The visible top ring of a robot vacuum, and what a customer judges first. It carries the lid's hinge. 200,000 a year.

Origin: body axis at the floor; x right, y back, z up. Nothing above z 81.
- Shell below: deck at z 78, sunk to z 76.2 under the lid and ahead of it (x ±53.5, y −106 to −56), and to z 73 under the hinge (x ±51.5, y −80 to −66.5). It is open above the drop switches. 2.6 x 8 screws come up through 2 mm seats at z 72.5: (±37.5, −87), (±84, −80), (±100, 70).
- Bumper: top at z 78, inner edge of radius 136 about y −1; slides back 4. Cover that edge.
- Lid: 2.5 thick, radius 100 about y 20, cut off at y −64. It opens 97° about y −72, z 77.2, on 2 mm pins fixed in four knuckles, 17 wide, at x ±12.5 and ±37.5.
- Start button: 25 mm, at y −100; its 29 mm flange, top at z 77.9, must be kept in.
- Two drop switches at (±94, −28.6), tops at z 74.1, lie loose on pegs and must not lift off.

It encloses no cells, so plain PC-ABS will do, moulded in a polished tool for gloss without paint. The ring is 138 mm in radius and 2.5 mm thick, and stands on narrow lands. At the nose it laps 1 mm over the bumper's inner edge, with 0.5 mm of air above the bumper so that it slides freely.

All screws come from below into six bosses, so the face stays clean.

The lid's pull enters at the hinge. There the ring thickens to 4.4 mm, and cheeks beside each knuckle hold the pins in 2.15 mm bores, in which they turn. The cheeks are 1.3 mm thick, about half the 2.5 mm face above them: at 2.8 mm, over twice as much, they would leave sink marks in the gloss beside the knuckles. The lid's opening has 0.8 mm of gap round the arc and widens toward its front corners, where the rising lid sweeps past.

The 25.5 mm hole lets the button through but not its flange. Two ribs end 0.4 mm above the drop switches and keep them on their pegs, which saves their screws. A shallow field, 0.4 mm deep, surrounds the button.

CAD program (FreeCAD, mm):

```python
"""Fascia. The glossy ring round the lid. It carries the hinges and overhangs the bumper."""

import math
import FreeCAD as App
import Part
from FreeCAD import Vector

SIDES = (-1, 1)
WALL = 2.5  # ring, shell and lid
PANEL = 2  # width of the outer land
DRAFT = 0.6
LEAD_IN = 0.3
MEDIUM = (2.6, 2.05, 2.9, 5.4)
PIN = 2  # hinge pins
PIN_FREE = PIN + 0.15
HEIGHT = 81
NOTCH = ((130, 2.4), (160, 14.4))  # the outer land begins just behind this line, clear of the bumper
FLANGE_TOP = 24
CASE_X = 88
PIVOT = (-56.5, FLANGE_TOP)
DROP = 22
EAR_TIP = (-57, 74)
EAR_W = 7
SWITCH_T = 5.8
HOUSING_TOP = 68.3
BUMPER_TOP = 78
DECK_R = 138
DECK_Z = HEIGHT - WALL
SHELL_NOSE_R = 131
FASCIA_SCREWS, FASCIA_FOOT = [(s * x, y) for x, y in ((84, -80), (100, 70), (37.5, -87)) for s in SIDES], 72.5
LID_Y = 20
LID_R = 100
LID_FRONT = -64
LID_RELIEF_Y, LID_RELIEF_R = 18, 99.8  # the fascia's opening widens toward its front corners, where the rising lid sweeps past
HINGES = (12.5, 37.5)
HINGE_W = 17
HINGE_Y = -72
HINGE_R = 3.8
HINGE_Z = HEIGHT - HINGE_R
HINGE_END = HINGES[-1] + HINGE_W / 2
NECK_Z = 76.6
FASCIA_TAPER_Y = -110
BUTTON_Y, BUTTON_D = -100, 25

ORIGIN = Vector(0, 0, 0)
X_AXIS = Vector(1, 0, 0)
Z_AXIS = Vector(0, 0, 1)


def polar(r, angle, at=(0, 0)):
    return at[0] + r * math.cos(math.radians(angle)), at[1] + r * math.sin(math.radians(angle))


def dropped(point):
    """Where a point of the swing arm lies when the wheel hangs free."""
    y, z = point[0] - PIVOT[0], point[1] - PIVOT[1]
    return polar(math.hypot(y, z), math.degrees(math.atan2(z, y)) - DROP, PIVOT)


EAR_LOW = dropped(EAR_TIP)
DROP_SWITCH = (CASE_X + 6, EAR_LOW[0] + EAR_W / 2 + 6.1)


def rect(x0, x1, y0, y1, z0, z1, draft=DRAFT):
    """A block that has the given size at z0 and narrows toward z1; a negative draft widens it."""
    inset = abs(z1 - z0) * math.tan(math.radians(draft))
    low, high = (0, inset) if z1 > z0 else (inset, 0)
    # a wedge tapers along its y axis, which is then turned upright
    block = Part.makeWedge(
        x0 + low, min(z0, z1), -y1 + low, -y1 + high, x0 + high,
        x1 - low, max(z0, z1), -y0 - low, -y0 - high, x1 - high,
    )
    block.rotate(ORIGIN, X_AXIS, 90)
    return block


def disc(d, z0, z1, draft=DRAFT, at=(0, 0)):
    """A round that has the diameter d at z0 and narrows toward z1; a negative draft widens it."""
    base = Vector(at[0], at[1], min(z0, z1))
    if not draft:
        return Part.makeCylinder(d / 2, abs(z1 - z0), base)
    end = d / 2 - abs(z1 - z0) * math.tan(math.radians(draft))
    low, high = (d / 2, end) if z1 > z0 else (end, d / 2)
    cone = Part.makeCone(low, high, abs(z1 - z0), base)
    cone.rotate(base, Z_AXIS, -90)  # seam to the front
    return cone


def both(spans):
    """The spans in x and their mirror images on the other side of the robot."""
    return spans + [(-x1, -x0) for x0, x1 in spans]


def front_half(inset=0):
    """The plan of all that lies ahead of the line NOTCH."""
    half = [*((x, y + 1.08 * inset) for x, y in NOTCH), (NOTCH[1][0], -170)]
    points = [Vector(x, y, 0) for x, y in [*half, *((-x, y) for x, y in reversed(half))]]
    return Part.Face(Part.makePolygon(points + points[:1]))


def thickening(block, full, thin):
    """A wedge under lid or fascia, between two places along the robot."""
    beyond = full + math.copysign(10, full - thin)
    profile = [(beyond, DECK_Z), (beyond, NECK_Z), (full, NECK_Z), (thin, DECK_Z)]
    points = [Vector(-LID_R, y, z) for y, z in profile]
    wedge = Part.Face(Part.makePolygon(points + points[:1])).extrude(Vector(2 * LID_R, 0, 0))
    return block.common(wedge)


fascia = Part.makeCylinder(DECK_R, HEIGHT - BUMPER_TOP, Vector(0, 0, BUMPER_TOP))
fascia = fascia.makeChamfer(1, [e for e in fascia.Edges if e.CenterOfMass.z > HEIGHT - 0.01])

# the underside is recessed to DECK_Z between the lands
nose_land = disc(2 * SHELL_NOSE_R - 4, BUMPER_TOP, DECK_Z, 0).cut(disc(2 * SHELL_NOSE_R - 8, BUMPER_TOP, DECK_Z, 0))
nose_land.rotate(ORIGIN, Z_AXIS, math.degrees(math.asin(HINGE_Y / (SHELL_NOSE_R - 3))))  # seam into the gap
nose_land = nose_land.cut(rect(-DECK_R, DECK_R, HINGE_Y - 3, HINGE_Y + 3, BUMPER_TOP - 1, DECK_Z + 1, 0))
front = front_half(PANEL).extrude(Vector(0, 0, DECK_Z - BUMPER_TOP))
front.translate(Vector(0, 0, BUMPER_TOP))
recess = disc(2 * (DECK_R - PANEL), BUMPER_TOP, DECK_Z, 0).fuse(front).removeSplitter()
fascia = fascia.cut(recess.cut(nose_land))

neck = rect(-HINGE_END - 6, HINGE_END + 6, FASCIA_TAPER_Y - 1, HINGE_Y - 2.5, DECK_Z, NECK_Z)
neck = neck.cut(disc(BUTTON_D + 6, DECK_Z, NECK_Z, -DRAFT, (0, BUTTON_Y)))
added = [thickening(neck, HINGE_Y - 8, FASCIA_TAPER_Y)]

# cheeks, 1.3 thick: about half the face, against sink marks
cheeks = [(x - HINGE_W / 2 - 1.6, x - HINGE_W / 2 - 0.3) for x in HINGES]
cheeks += [(x + HINGE_W / 2 + 0.3, x + HINGE_W / 2 + 1.6) for x in HINGES]
added += [rect(x0, x1, HINGE_Y - 7, HINGE_Y + 4, HINGE_Z - 3.2, DECK_Z, -DRAFT) for x0, x1 in both(cheeks)]

# screw bosses
added += [disc(MEDIUM[3], FASCIA_FOOT, DECK_Z, -DRAFT, at) for at in FASCIA_SCREWS]

# keep the drop switches on their pegs
x, y = DROP_SWITCH
added += [
    rect(x0, x1, y - 0.7, y + 0.7, HOUSING_TOP + SWITCH_T + 0.4, DECK_Z, -DRAFT)
    for x0, x1 in both([(x + 1.5, x + 6)])
]

fascia = fascia.multiFuse(added).removeSplitter()

# pilot holes
removed = [disc(MEDIUM[1], FASCIA_FOOT, DECK_Z + 0.8, DRAFT, at) for at in FASCIA_SCREWS]

# opening for the lid
relief = disc(2 * LID_RELIEF_R, HEIGHT, BUMPER_TOP, 1, (0, LID_RELIEF_Y))
opening = disc(2 * (LID_R + 0.8), HEIGHT, BUMPER_TOP, 1, (0, LID_Y)).fuse(relief)
removed.append(opening.common(rect(-120, 120, LID_FRONT - 1.6, 130, HEIGHT, BUMPER_TOP, 1)))

# hinges and their pins
removed += [
    rect(x0, x1, HINGE_Y - HINGE_R - 0.4, LID_FRONT + 2, HINGE_Z - 5, HEIGHT, 0)
    for x0, x1 in both([(x - HINGE_W / 2 - 0.3, x + HINGE_W / 2 + 0.3) for x in HINGES])
]
removed.append(Part.makeCylinder(PIN_FREE / 2, 2 * (HINGE_END + 5), Vector(-HINGE_END - 5, HINGE_Y, HINGE_Z), X_AXIS))

# control field
removed.append(disc(2 * (DECK_R - 9), HEIGHT, HEIGHT - 0.4, 0).common(disc(182, HEIGHT, HEIGHT - 0.4, 0, (0, -173))))

# button, with a lead-in at the mouth
bore_r = (BUTTON_D + 0.5) / 2
removed.append(disc(2 * bore_r, DECK_Z, HEIGHT, 0, (0, BUTTON_Y)))
removed.append(Part.makeCone(bore_r + LEAD_IN, bore_r - LEAD_IN, 2 * LEAD_IN, Vector(0, BUTTON_Y, DECK_Z)))

for tool in removed:
    fascia = fascia.cut(tool)

result = fascia.removeSplitter()
Part.show(result)
```
